- Moving part of the valve in the cap of a steamer's water tank. Lifted out, the tank must shut itself; seated, it must open.
- Datum: the cap's inner floor, tank upright; z up, in mm.
- Guide: a 4.9 hole from z 0 down to z -10.3.
- Seal: silicone disc 30 x 3 thick with a 3 hole, carried by this part. It shuts on a ring at z 0.8 and must lift 4.
- Spring: 10 outside, 0.6 wire, between the cap at z -2 and this part; 1.0 N shut, 1.9 N open.
- A fixed pin, 10.6 across at its tip, meets this part from below at z -14.3 when the tank is seated.
- Put in from below; the disc goes on from above.
- Always wet. 200,000 a year.

It slides in water thousands of times without oil, so it is acetal, which runs smoothly on the cap and hardly swells. The mould parts along its axis.

The foot is a disc 13 mm across and 2 mm thick. It carries the 10 mm spring on one side and lands on the pin with the other, even if the tank sits a little off centre. With the valve open, 2 mm remain between foot and guide, so the tank can settle fully.

The shank is 4.6 mm, which leaves 0.3 mm of play in the guide. At 19.1 mm above the foot's underside a neck of 3.3 mm holds the seal, slightly stretched so that no water creeps along it. The head above is 4.8 mm, small enough to pass the guide and large enough to keep the disc. Its tapered tip leads the disc on.

The part in FreeCAD (millimetres):

```python
"""Valve stem, upright. Its z 0 is the foot's underside, which lies at the brief's z -14.3 with the valve open.
SHELF_Z, CAP_Z, STEM_Z and SEAL_Z are heights in the whole steamer; CAP_Z is the brief's z 0."""

import FreeCAD as App
import Part
from FreeCAD import Vector

SQUEEZED = 1.2
SHELF_Z = 132
NECK_L = 37
CAP_Z = SHELF_Z - NECK_L - SQUEEZED
STEM_Z, STEM_D, VALVE_LIFT, SEAT_RING = CAP_Z - 14.3, 4.6, 4, 0.8
SEAL_Z, SEAL_T, SEAL_D = CAP_Z + SEAT_RING + VALVE_LIFT, 3, (30, 3)


def turned(*points):
    """An outline of (radius, z) revolved about z."""
    outline = [Vector(x, 0, z) for x, z in points]
    face = Part.Face(Part.makePolygon(outline + outline[:1]))
    return face.revolve(Vector(0, 0, 0), Vector(0, 0, 1), 360)


r, neck, seal = STEM_D / 2, SEAL_D[1] / 2 + 0.15, SEAL_Z - STEM_Z  # the seal is stretched onto the neck
stem = turned((0, 0), (6.5, 0), (6.5, 2), (r, 2), (r, seal), (neck, seal), (neck, seal + SEAL_T), (r + 0.1, seal + SEAL_T),
              (r + 0.1, seal + SEAL_T + 1), (1.2, seal + SEAL_T + 4), (0, seal + SEAL_T + 4))

result = stem
Part.show(result)
```
